- Body of a small four-wheel rover; it joins drives, payload and electronics. 250 a year, dry use.
- Datum: centre of the upper, payload face; x across, y along, z down towards the motors.
- Four gearmotors, 25 mm across, axes along x at y ±59, z 17. Mounting faces at x ±57.5, facing outwards: boss 7 mm, M3 threads 8.5 above and below the axis, screw entry 2 mm at most.
- M3 studs from above, with nuts below. Payload: (±47.5, ±65). Board: (−14, −53), (−39, −53), (−14, 65), (−29, 65). Battery: (24.5, −38), (13.5, 65), (35.5, 65).
- Tyres: inner faces at x ±62.5. Nothing below z 35.
- Loads: 20 N inwards on a tyre at z 60; 20 N sideways on a payload stud's pillar, 30 above the face.
- Mass under 150 g.

Both rows of motors need upright faces and everything else needs a flat one, so one channel does it all. It is laser-cut from aluminium 5052-H32 and folded twice, with no special tooling.

The side push acts 57 mm from the bend. Over the gearbox's 25 mm width, 1.5 mm sheet sees 20 × 57 / 9.38 mm³ = 122 MPa, below its yield of about 160 MPa. An M3 × 4 screw through a 0.5 mm washer and this sheet enters the gearmotor by exactly 2 mm.

The flanges are 30 mm deep: the lower screw's 7 mm washer reaches z 29. The length of 148 mm covers the motors, which end at y ±71.5, with 2.5 mm to spare.

Boss holes are 7.2 mm and all M3 holes 3.4 mm. The nearest flange hole starts 3.8 mm beyond the bend, so folding does not pull it oval. The flanges' free corners are rounded to 1 mm for the hands.

The model, in build123d:

```python
"""Tray."""

from build123d import *

WHEELBASE = 118
CORNERS = {"near left": (-1, -1, 230, 2), "near right": (1, -1, 160, 2), "far left": (-1, 1, 230, 8), "far right": (1, 1, 255, 12)}
SHEET, BEND_R = 1.5, 1.5
TRAY_L, TRAY_INSIDE, TRAY_H, TRAY_CORNER_R = 148, 115, 30, 1
AXLE_H = 17
PILLAR_X = 47.5
PILLAR_Y = 65
M3_CLEAR = 3.4
BOSS_CLEAR = 7.2
MOUNT_PITCH = 17
BOARD_X, BOARD_Y = -20, 4
BOARD_HOLES = [(-6, -57), (19, -57), (-6, PILLAR_Y - BOARD_Y), (9, PILLAR_Y - BOARD_Y)]
CRADLE_X = 24.5
CRADLE_L = 112
CRADLE_END = 4.5
CRADLE_HOLES = [(0, CRADLE_END - CRADLE_L / 2), *[(side * 11, CRADLE_L / 2 - CRADLE_END) for side in (-1, 1)]]  # a triangle, so it goes on one way only
CRADLE_Y = PILLAR_Y + CRADLE_END - CRADLE_L / 2
TRAY_HOLES = [
    *[(side * PILLAR_X, end * PILLAR_Y) for side, end, *_ in CORNERS.values()],
    *[(BOARD_X - u, BOARD_Y + v) for u, v in BOARD_HOLES],
    *[(CRADLE_X - u, CRADLE_Y + v) for u, v in CRADLE_HOLES],
]


def channel_section(inside, height):
    """A U of one sheet thickness, its closed face on y = 0."""
    with BuildSketch() as section:
        Rectangle(inside + 2 * SHEET, height, align=(Align.CENTER, Align.MIN))
        fillet(section.vertices().group_by(Axis.Y)[0], BEND_R + SHEET)
        with BuildSketch(mode=Mode.PRIVATE) as room:
            with Locations((0, SHEET)):
                Rectangle(inside, height, align=(Align.CENTER, Align.MIN))
            fillet(room.vertices().group_by(Axis.Y)[0], BEND_R)
        add(room.sketch, mode=Mode.SUBTRACT)
    return section.sketch


section = Plane.XZ * channel_section(TRAY_INSIDE, TRAY_H)
with BuildPart() as tray:
    extrude(section, amount=TRAY_L / 2, both=True)
    fillet(tray.edges().filter_by(Axis.X).group_by(Axis.Z)[-1], TRAY_CORNER_R)
    with BuildSketch(Plane.YZ):
        with Locations(*[(end * WHEELBASE / 2, AXLE_H) for end in (-1, 1)]):
            Circle(BOSS_CLEAR / 2)
            with GridLocations(0, MOUNT_PITCH, 1, 2):
                Circle(M3_CLEAR / 2)
    extrude(amount=TRAY_INSIDE, both=True, mode=Mode.SUBTRACT)
    with Locations(*TRAY_HOLES):
        Hole(M3_CLEAR / 2)

result = tray.part
```
